Four fans blow into the closed base of a spray cabin. Please design the wall that shuts this space at the outfeed end.

Heights are from the shop floor, widths from the cabin's middle. The opening lies between the floor sheet (top at 112) and the underside of a 100 mm cross rail at 295, and between two corner posts whose inner sides are at ±860. The inner faces of rail and posts are flush, and your wall goes against them from inside. From 295 upward, side rails also start at ±860 and run inward from the posts, so nothing may pass beyond them there.

A loom passes through at 420 left, 240 high, in a grommet for a 50 mm hole. Each fan takes 1.5 kW at 0.83 m³/s. The air carries solvent vapour and must not leak. We need 25 a year.

At its rated flow a fan can't raise more than its power divided by that flow: 1,500 / 0.83 = 1.8 kPa. Over the 183 mm between floor and rail, a 2 mm sheet held at one edge and resting at the other sees about 11.3 MPa. With the duct blocked the flow falls and the pressure can rise above this. But DC01 yields at 140 MPa or more, which takes 140 / 11.3 × 1.8 = about 22 kPa, and a single-wheel fan of this power stays at a few kPa. So 2 mm DC01 is ample, and it welds well to the frame.

The wall is a flat laser-cut blank without bends. Below the side rails it is 1,760 wide and laps each post by 20 mm, which gives a fillet weld a seat up to the cross rail. At 294 it steps in to 1,716, so it passes between the side rails with 2 mm to spare each side. It ends at 330, lapping the cross rail by 35.

All edges are welded tight, and the wall is powder coated with the frame. The one 50 mm hole takes the loom's grommet, which is packed with sealing compound.

CAD program (OpenSCAD, mm):

```openscad
// Front plenum wall.

$fn = 96;

CABIN_W = 1920;
TUBE = 100;
BASE_Z = 60;
DECK_Z = 345;
OUT_X = CABIN_W / 2;
IN_X = OUT_X - TUBE;
BASE_TOP = BASE_Z + TUBE / 2;
SHEET = 2;
PLENUM_WALL_TOP = 330;
PLENUM_WALL_LAP = 20;
HOSE_HOLE = 50;
PLENUM_PORT_Z = 240;
FRONT_PORT_X = -420;

ports = [[FRONT_PORT_X, PLENUM_PORT_Z]];

x = IN_X - 2;
under = DECK_Z - TUBE / 2 - 1;
half = [
    [IN_X + PLENUM_WALL_LAP, BASE_TOP + SHEET],
    [IN_X + PLENUM_WALL_LAP, under],
    [x, under],
    [x, PLENUM_WALL_TOP]
];

module outline() {
    polygon(concat(
        half,
        [for (i = [len(half) - 1 : -1 : 0]) [-half[i][0], half[i][1]]]
    ));
}

translate([0, SHEET, 0])
    rotate([90, 0, 0])
        linear_extrude(SHEET)
            difference() {
                outline();
                for (port = ports)
                    translate(port) circle(d = HOSE_HOLE);
            }
```
